- Main body of the right-hand track drive in a robot that climbs glass; 30,000 a year.
- Datum: glass under the belt's middle plane, midway between the wheels. x forward, y up, z outward; mm.
- Belt: 16 wide; its teeth end 3.3 above the glass on the lower run, which must stay pressed down.
- Drive shaft at (−37.4, 16.0) in an 8 × 4 bush. Idler at (37.4, 12.8) on a 4 × 20 pin.
- Gears outside the belt on 3 mm pins at (−33.9, 29.4) and (−21.6, 27.2).
- Motor: 24.4 across, lying along x at y = 37.1, z = 28.5, face at x = −8.5; boss 6.4, two M3 holes 17 apart. It goes in from outside.
- Separate covers close the belt side at z = −10 and the gear side at z = 12.
- Chassis deck: top at y = 15, with a 2 mm soft seal. Fixing points, on screw bosses that stand 1.3 to 1.4 above the deck: x = −64.5 and 61.5 at z = −5.5 and 6.5, and (28, 18.8) in x, z.
- The belt's space is at low pressure; the gears' is not.
- Loads: 35 N belt pull, 27 N from the glass (77 N while a hand presses the robot on it with 100 N), 49 N between gear teeth.

Gear centres, motor and wheel axes must agree closely, so one ABS injection moulding carries them all and one mould sets their positions.

A 2 mm partition lies between belt and gears and keeps the low pressure on the belt's side. The belt's well stands on its inner face. Bosses on both faces hold the bush and the pins.

The motor wall stands on the outer face. Its slot is open outward, which is the way the motor goes in. The slot is only 0.04 mm wider than the motor's boss, since it sets the height of the motor's shaft over the gears.

A flange 1.2 to 1.4 mm above the deck squeezes the 2 mm seal. Screws at both ends and a forked lug just past the motor hold the deck up against the suction.

A skid 0.2 to 0.4 mm behind the belt's teeth backs the lower run between the wheels.

The bosses and the well pull along z. Holes that run along x and y need two slides.

CAD program (CadQuery, mm):

```python
"""Right track housing. x and y are the brief's, but z counts from the robot's middle: the belt's middle plane, the brief's z = 0, lies at z = 60 (TRACK_X)."""

import math
import cadquery as cq

WALL = 2
DRAFT = 1
LEAST_DRAFT = 0.6
PLAY = 0.2
LEAD_IN = 0.3
WALL_FILLET, RIB_FILLET, SEAT_FILLET = 0.9, 0.5, 0.4  # inside corners: between walls, at the roots of ribs and bosses, and where another piece lies close
MEDIUM = dict(pilot=2.1, clear=3, boss=5.6)
M3 = dict(clear=3.4)
HEIGHT = 80
CHASSIS_Z = 13
DECK_Z = CHASSIS_Z + WALL
TRACK_X = 60
WELL_W = 20
BELT_PITCH, BELT_TEETH, DRIVE_TEETH, IDLER_TEETH = 5, 46, 18, 14  # T5 pitch
BELT_LAND = 0.42
BELT_TOOTH = 1.2
BELT_BACK = 1.7
DRIVE_R, IDLER_R = (n * BELT_PITCH / math.tau for n in (DRIVE_TEETH, IDLER_TEETH))
WHEELBASE = 75
for _ in range(5):  # the belt's length sets the wheelbase
    TOP_SLOPE = 2 * math.atan((DRIVE_R - IDLER_R) / WHEELBASE)
    WHEELBASE = (BELT_TEETH * BELT_PITCH - DRIVE_R * (math.pi + TOP_SLOPE) - IDLER_R * (math.pi - TOP_SLOPE)) / 2
DRIVE_AT, IDLER_AT = (-WHEELBASE / 2, DRIVE_R + BELT_BACK), (WHEELBASE / 2, IDLER_R + BELT_BACK)
WELL_IN, WELL_OUT = TRACK_X - WELL_W / 2, TRACK_X + WELL_W / 2
GEAR_FACE = WELL_OUT + WALL
WELL_ENDS, WELL_TOPS, WELL_R, WELL_Z = (-57, 54), (37, 29), 14, 3
HUB_OUT = TRACK_X + 6.5
SHAFT_D = 5
BUSH_D = 8
BUSH_L = 4
IDLER_PIN = (4, 20)
GEAR_PIN = (3, 23.8)
PIN_HOLD, PIN_END_PLAY = 2.6, 0.8  # ISO 2338 lets the idler's pin be 0.5 too long
IDLER_PIN_Z, GEAR_PIN_Z = TRACK_X - (IDLER_PIN[1] - PIN_END_PLAY) / 2, WELL_OUT + 1
MODULE = 0.5
OUTPUT_MODULE = 0.6
WORM_WHEEL_TEETH, FIRST_PINION, MIDDLE_TEETH, SECOND_PINION, OUTPUT_TEETH = 28, 14, 36, 12, 34
OUTPUT_SPAN = (73.4, 79.4)
WORM_WHEEL_SPAN = (85.5, 91.5)
MIDDLE_BEARING, WORM_WHEEL_BEARING = 75, -10  # direction of each gear's axis from the one that it drives
WORM_D = 5.8
MOTOR_D = 24.4
MOTOR_BOSS = 6.4
MOTOR_HOLES = 17
MOTOR_WALL, MOTOR_PLAY = (-10.6, -8.5), 0.04
GEARBOX_OUT = 94.5
GEARBOX_WALL = 1.8
END_LEAN, END_GAP = 4, 0.3  # of the gear cover's open end, along which its mould shuts off
FLANGE_Z = DECK_Z + 1.2
FLANGE_ENDS = (-68.5, 65.5)
GEARBOX = [(MOTOR_WALL[0], FLANGE_Z), (MOTOR_WALL[0], 51.5), (-17, 51.5), (-26, 44.5), (-41, 42), (-51, 30), (-51, FLANGE_Z)]
GEAR_COVER_SCREWS, TRACK_COVER_SCREWS = [(-35, 47.5), (-55.5, 35.5), (-19.5, 11)], [(-8, 11), (17, 11)]
GEAR_COVER_DOWELS = [(-26.5, 47.7), (-54.5, 24)]
DOWEL_D = 3
TRACK_COVER_SEAT = 56
TRACK_SCREWS = [(x, y) for x in (TRACK_X - 5.5, TRACK_X + 6.5) for y in (FLANGE_ENDS[0] + 4, FLANGE_ENDS[1] - 4)]
LUG_X = 41.2
OUTER_LUG_Y = 28
LUG_W = 10
LUG_T = 3
HOUSING_LUGS = [(2 * TRACK_X - LUG_X, OUTER_LUG_Y)]


def polar(r, degrees, about=(0, 0)):
    return (about[0] + r * math.cos(math.radians(degrees)), about[1] + r * math.sin(math.radians(degrees)))


def lean(height, degrees=DRAFT):
    return abs(height) * math.tan(math.radians(degrees))


MIDDLE_AT = polar(OUTPUT_MODULE * (OUTPUT_TEETH + SECOND_PINION) / 2, MIDDLE_BEARING, DRIVE_AT)
WORM_WHEEL_AT = polar(MODULE * (MIDDLE_TEETH + FIRST_PINION) / 2, WORM_WHEEL_BEARING, MIDDLE_AT)
MOTOR_X, MOTOR_Z = sum(WORM_WHEEL_SPAN) / 2, WORM_WHEEL_AT[1] + (MODULE * WORM_WHEEL_TEETH + WORM_D) / 2


def hang(outline, end):
    """Lofts an outline down to that height; it narrows on its way by the draft."""
    start = outline.Center().z
    tip = outline.offset2D(-lean(end - start, LEAST_DRAFT), "intersection")[0]
    return cq.Workplane(obj=cq.Solid.makeLoft([outline, tip.translate((0, 0, end - start))], True))


def rise(x0, x1, y0, y1, end):
    """A drafted wall that stands on the gear face."""
    return (
        cq.Workplane("XY", origin=((x0 + x1) / 2, (y0 + y1) / 2, GEAR_FACE))
        .rect(x1 - x0, y1 - y0)
        .extrude(end - GEAR_FACE, taper=LEAST_DRAFT)
    )


def post(at, d, root, tip, draft=DRAFT):
    """A round post or pocket, d across at the tip and wider toward the root."""
    height, foot, way = abs(tip - root), cq.Vector(at[0], at[1], root), cq.Vector(0, 0, math.copysign(1, tip - root))
    if draft:
        return cq.Workplane(obj=cq.Solid.makeCone(d / 2 + lean(height, draft), d / 2, height, foot, way))
    return cq.Workplane(obj=cq.Solid.makeCylinder(d / 2, height, foot, way))


def drill(piece, at, d, mouth, end, lead_in=0):
    """A straight hole, with a chamfer at the mouth if asked."""
    piece = piece.cut(post(at, d, mouth, end, 0))
    if lead_in:
        piece = piece.cut(post(at, d, mouth, mouth + math.copysign(lead_in, end - mouth), 45))
    return piece


def pilot(piece, at, screw, mouth, floor):
    """A drafted hole in which a screw forms its thread."""
    piece = piece.cut(post(at, screw["pilot"] - 2 * lean(floor - mouth, LEAST_DRAFT), mouth, floor, LEAST_DRAFT))
    return piece.cut(post(at, screw["pilot"] - 0.1, mouth, mouth + math.copysign(LEAD_IN, floor - mouth), 45))


def pin_seat(piece, at, d, mouth, floor):
    """Straight where it holds the pin's end, and drafted from there."""
    piece = drill(piece, at, d, mouth, floor, LEAD_IN)
    if abs(floor - mouth) > PIN_HOLD + 2 * LEAD_IN:
        piece = piece.cut(post(at, d, mouth, floor + math.copysign(PIN_HOLD, mouth - floor), LEAST_DRAFT))
    return piece


def slot(a, b, width, z):
    middle = ((a[0] + b[0]) / 2, (a[1] + b[1]) / 2, z)
    plane = cq.Plane(origin=middle, xDir=(b[0] - a[0], b[1] - a[1], 0), normal=(0, 0, 1))
    return cq.Workplane(plane).slot2D(math.dist(a, b) + width, width)


def well_outline(inward=0, below=0):
    (back, front), (high, low) = WELL_ENDS, WELL_TOPS
    outline = cq.Wire.makePolygon(
        [
            (back + inward, WELL_Z - below, 0),
            (front - inward, WELL_Z - below, 0),
            (front - inward, low - inward, 0),
            (back + inward, high - inward, 0),
        ],
        close=True,
    )
    corners = sorted(outline.Vertices(), key=lambda vertex: vertex.Y)[-2:]
    return outline.fillet2D(WELL_R - inward, corners).translate((0, 0, WELL_OUT))


(back, front), top = WELL_ENDS, FLANGE_Z + WALL
wall_back = MOTOR_WALL[1] + 0.6

# Partition, with ears for the gear cover's screws and dowels
housing = cq.Workplane(obj=well_outline()).toPending().extrude(WALL)
housing = housing.union(
    cq.Workplane("XY", origin=(0, 0, WELL_OUT))
    .polyline([(wall_back, FLANGE_Z), (wall_back, GEARBOX[1][1]), *GEARBOX[2:]])
    .close()
    .extrude(WALL)
)
for at, root in zip(GEAR_COVER_SCREWS + GEAR_COVER_DOWELS, [(-35, 38), (-46, 27), (-28, 12.5), (-33, 45), (-48, 24)]):
    housing = housing.union(slot(at, root, 7.5, WELL_OUT).extrude(WALL))

# Belt well
band = cq.Face.makeFromWires(well_outline()).cut(cq.Face.makeFromWires(well_outline(WALL, 1))).Faces()[0]
housing = housing.union(hang(band.outerWire(), WELL_IN))
housing = (
    housing.faces(cq.selectors.NearestToPointSelector((0, 17, WELL_OUT)))
    .edges("not <Y")
    .fillet(WALL_FILLET)
)

# Flanges
for start, end, side in ((FLANGE_ENDS[0], back + 1, back), (front - 1, FLANGE_ENDS[1], front)):
    flange = cq.Wire.makePolygon(
        [(start, FLANGE_Z, GEAR_FACE), (end, FLANGE_Z, GEAR_FACE), (end, top, GEAR_FACE), (start, top, GEAR_FACE)],
        close=True,
    )
    housing = housing.union(hang(flange, WELL_IN))
    housing = housing.edges(
        cq.selectors.BoxSelector((side - 1, FLANGE_Z, TRACK_X - 1), (side + 1, top, TRACK_X + 1))
    ).fillet(SEAT_FILLET)

# Motor wall, and the rib that runs from it to the front flange
uprights = rise(MOTOR_WALL[0], wall_back, FLANGE_Z, GEARBOX[1][1], GEARBOX_OUT)
uprights = uprights.union(rise(MOTOR_WALL[0] + 1, front - WALL, FLANGE_Z, top, GEAR_FACE + 4.5))

# Two cheeks brace the motor wall and close the gearbox along the cover's end
cheek_end = MOTOR_WALL[0] + END_GAP
beyond_gear_cover = (
    cq.Workplane("XZ")
    .polyline(
        [
            (cheek_end - lean(GEARBOX_OUT - GEAR_FACE, END_LEAN), GEAR_FACE),
            (front, GEAR_FACE),
            (front, GEARBOX_OUT),
            (cheek_end, GEARBOX_OUT),
        ]
    )
    .close()
    .extrude(HEIGHT, both=True)
)
for y in (FLANGE_Z, GEARBOX[1][1] - GEARBOX_WALL):
    cheek = rise(MOTOR_WALL[0] - WALL, MOTOR_WALL[1], y, y + GEARBOX_WALL, GEARBOX_OUT)
    uprights = uprights.union(cheek.intersect(beyond_gear_cover))

# Forks that stand out from the gear face
for x, y in HOUSING_LUGS:
    uprights = uprights.union(rise(y - LUG_W / 2, y + LUG_W / 2, FLANGE_Z, FLANGE_Z + LUG_T, x + 3))

# The uprights' roots are rounded once they all stand on the partition
housing = housing.union(uprights)
housing = housing.edges(
    cq.selectors.BoxSelector((-11, 20, GEAR_FACE - 0.1), (-7, 40, GEAR_FACE + 0.1))
).fillet(WALL_FILLET)
housing = housing.edges(
    cq.selectors.BoxSelector((5, FLANGE_Z - 0.1, GEAR_FACE - 0.1), (45, top + 0.1, GEAR_FACE + 0.1))
).fillet(SEAT_FILLET)
housing = housing.union(rise(front - 2 * WALL, front + 5, FLANGE_Z, top, GEAR_FACE + 4.5))

# Screw holes in the flanges and forks; the forks are open along the mould's pull
housing = housing.cut(
    cq.Workplane("XZ", origin=(0, top + 1, 0))
    .pushPoints([(y, x) for x, y in TRACK_SCREWS])
    .circle(MEDIUM["clear"] / 2)
    .extrude(WALL + 2)
)
for x, y in HOUSING_LUGS:
    half, beyond = MEDIUM["clear"] / 2, x + 4
    lug_top = cq.Workplane("XZ", origin=(0, FLANGE_Z + LUG_T, 0))
    housing = housing.cut(lug_top.pushPoints([(y, x)]).circle(half).extrude(LUG_T))
    housing = housing.cut(
        cq.Workplane("XZ", origin=(0, FLANGE_Z + LUG_T, 0))
        .polyline([(y - half, x), (y + half, x), (y + half + 0.1, beyond), (y - half - 0.1, beyond)])
        .close()
        .extrude(LUG_T)
    )

# Skid, and bosses for bush, pins and screws
skid = BELT_BACK + BELT_LAND + BELT_TOOTH + PLAY
skid_outline = slot((DRIVE_AT[0] + 12, skid + 0.9), (IDLER_AT[0] - 10.5, skid + 0.9), 1.8, WELL_OUT).val()
housing = housing.union(hang(skid_outline, WELL_IN + 0.5))
housing = housing.edges(
    cq.selectors.BoxSelector((-30, skid - 0.1, WELL_OUT - 0.1), (30, skid + WALL, WELL_OUT + 0.1))
).fillet(SEAT_FILLET)
gear_pins = ((MIDDLE_AT, OUTPUT_SPAN[0] - PLAY), (WORM_WHEEL_AT, OUTPUT_SPAN[1]))
for places, d, root, tip in (
    ([DRIVE_AT], BUSH_D + 3.4, WELL_OUT, HUB_OUT + PLAY),
    ([IDLER_AT], IDLER_PIN[0] + 3.4, WELL_OUT, HUB_OUT + PLAY),
    (TRACK_COVER_SCREWS, MEDIUM["boss"], WELL_OUT, TRACK_COVER_SEAT),
    (GEAR_COVER_SCREWS, MEDIUM["boss"], WELL_OUT, GEAR_FACE - 8.2),
    *[([at], GEAR_PIN[0] + 3, GEAR_FACE, tip) for at, tip in gear_pins],
):
    for at in places:
        housing = housing.union(post(at, d, root, tip))
        housing = housing.edges(cq.selectors.NearestToPointSelector((at[0], at[1], root))).fillet(RIB_FILLET)
housing = drill(housing, DRIVE_AT, BUSH_D - 0.08, HUB_OUT + PLAY, HUB_OUT + PLAY + BUSH_L, LEAD_IN)
housing = drill(housing, DRIVE_AT, SHAFT_D + 0.6, HUB_OUT, GEAR_FACE)
housing = pin_seat(housing, IDLER_AT, IDLER_PIN[0], HUB_OUT + PLAY, IDLER_PIN_Z + IDLER_PIN[1])
for at, tip in gear_pins:
    housing = pin_seat(housing, at, GEAR_PIN[0], tip, GEAR_PIN_Z)
for at in TRACK_COVER_SCREWS:
    housing = pilot(housing, at, MEDIUM, TRACK_COVER_SEAT, WELL_OUT)
for at in GEAR_COVER_SCREWS:
    housing = pilot(housing, at, MEDIUM, GEAR_FACE, GEAR_FACE - 7)

# Dowels that locate the gear cover, and with it the pins' outer ends
for at in GEAR_COVER_DOWELS:
    housing = housing.union(post(at, DOWEL_D, GEAR_FACE, GEAR_FACE + WALL, 0))
    housing = housing.union(post(at, DOWEL_D - 2 * 0.5, GEAR_FACE + WALL, GEAR_FACE + WALL + 0.5, 45))

# In the motor wall: a flat seat, a slot for the motor's boss, two M3 holes 17 apart
MOTOR_FACE = cq.Plane(origin=(MOTOR_WALL[1], MOTOR_Z, MOTOR_X), xDir=(0, 0, 1), normal=(-1, 0, 0))  # z along the motor's shaft
MOTOR_SCREWS = [(0, side * MOTOR_HOLES / 2) for side in (1, -1)]
for d, depth in ((MOTOR_D + PLAY, -1), (MOTOR_BOSS + MOTOR_PLAY, 2 * WALL)):
    # Open outward, which is the way the motor goes in
    housing = housing.cut(
        cq.Workplane(MOTOR_FACE).pushPoints([(MOTOR_BOSS / 2, 0)]).slot2D(MOTOR_BOSS + d, d).extrude(depth)
    )
housing = housing.cut(
    cq.Workplane(MOTOR_FACE).pushPoints(MOTOR_SCREWS).circle(M3["clear"] / 2).extrude(2 * WALL)
)

result = housing
```
